This pin joins a crank to the link that moves one foot of a walking trainer. Distances run outward from the crank's outer face.

- The link turns on two 17 x 35 x 10 mm ball bearings with an 8 mm spacer between their inner rings. The stack stands from 7.1 to 35.1 mm.
- The inner rings are 22.8 mm across; nothing that stands still may touch the outer rings.
- The crank is a 12 mm steel plate with a row of M10 threaded holes, one for each stride.
- A therapist's technician moves the link to another hole with a hexagon key and a spanner. Bearings and pin must stay in the link.
- Load: 800 N across the pin, 21 mm out, turning through every direction once a stride.
- Dry, indoors. 120 a year.

If the pin screwed into the crank itself, every stride change would disturb the bearings. I make it a sleeve instead: one M10 screw passes through its 10.2 mm bore and clamps it to the crank, and the sleeve stays pressed in its bearings.

It is turned from 42CrMo4. The seat is 17.01 mm, a light press in the inner rings. A 22 mm shoulder, 7.1 mm long, sets the stack off the crank and stays inside the 22.8 mm ring. The seat ends 0.3 mm short of the stack, so the screw's washer bears on the bearing ring and clamps rings, spacer and shoulder together.

The load bends the joint with 800 N x 21 mm = 17 N m. On a contact face of 21 mm outside and 11.2 mm inside, 5 kN of clamping keeps it closed, which an M10 screw gives easily.

CAD program (OpenSCAD, mm):

```openscad
// Crank pin. z runs inward from the outer face of the link's head, and the crank's outer face lies at z = 41: a distance from the crank is 41 - z.

$fn = 96;

CRANK_Y = 85;
CRANK_T = 12;
CRANK_FACE = CRANK_Y + CRANK_T;
HEAD_FACE = 138;
PIN_BEARINGS = [5.9, 23.9];  // from the head's outer face
PIN_SHOULDER = HEAD_FACE - CRANK_FACE;

start = PIN_BEARINGS[0] + 0.3;
step = PIN_BEARINGS[1] + 10;  // where the pin meets its head
pin_d = 17.01;
head_d = 22;
bore_d = 10.2;
edge = 0.5;

rotate_extrude()
    polygon([
        // outside
        [pin_d / 2 - edge, start],
        [pin_d / 2, start + edge],
        [pin_d / 2, step],
        [head_d / 2 - edge, step],
        [head_d / 2, step + edge],
        [head_d / 2, PIN_SHOULDER - edge],
        [head_d / 2 - edge, PIN_SHOULDER],
        // bore
        [bore_d / 2 + edge, PIN_SHOULDER],
        [bore_d / 2, PIN_SHOULDER - edge],
        [bore_d / 2, start + edge],
        [bore_d / 2 + edge, start]
    ]);
```
